Seal wanted for the service door of an electrical console, one per machine, 40 a year. The opening in the console's flat steel wall is 200 × 250 mm with 8 mm corners. The door is a flat plate, 228 × 278, centred on it. Hinges and a quarter-turn lock hold the shut door 2 mm off the wall. The lock's tongue passes through the opening and must not catch the seal.

Pesticide mist and hose splashes come from outside; there is no pressure. The door is opened a few times a month and should shut with one hand. The seal stays on the wall when the door opens.

A 2 mm gap with light closing force calls for soft closed-cell foam. At 3 mm thick it is squeezed by a third, enough to follow a slightly bowed plate without fighting the lock.

I cut it as one closed frame from sheet, so no corner joint can leak. The inside is 202 × 252, which keeps the foam 1 mm back from the opening's edge and out of the tongue's way. The outside is 222 × 272, so the door covers it with 3 mm to spare all round and shields it from direct splashes. That leaves a band 10 mm wide, enough to stick down firmly. Adhesive holds it to the wall.

CAD program (OpenSCAD, mm):

```openscad
// Door gasket.

$fn = 96;

GASKET_T = 3;
DOOR_Y = [31, 231];
DOOR_Z = [70, 320];
DOOR_SIZE = [DOOR_Y[1] - DOOR_Y[0], DOOR_Z[1] - DOOR_Z[0]];

// A rectangle with round corners.
module rounded_rect(w, h, r) {
    offset(r) square([w - 2 * r, h - 2 * r], center = true);
}

linear_extrude(GASKET_T)
    difference() {
        rounded_rect(DOOR_SIZE[0] + 22, DOOR_SIZE[1] + 22, 8);
        rounded_rect(DOOR_SIZE[0] + 2, DOOR_SIZE[1] + 2, 8);
    }
```
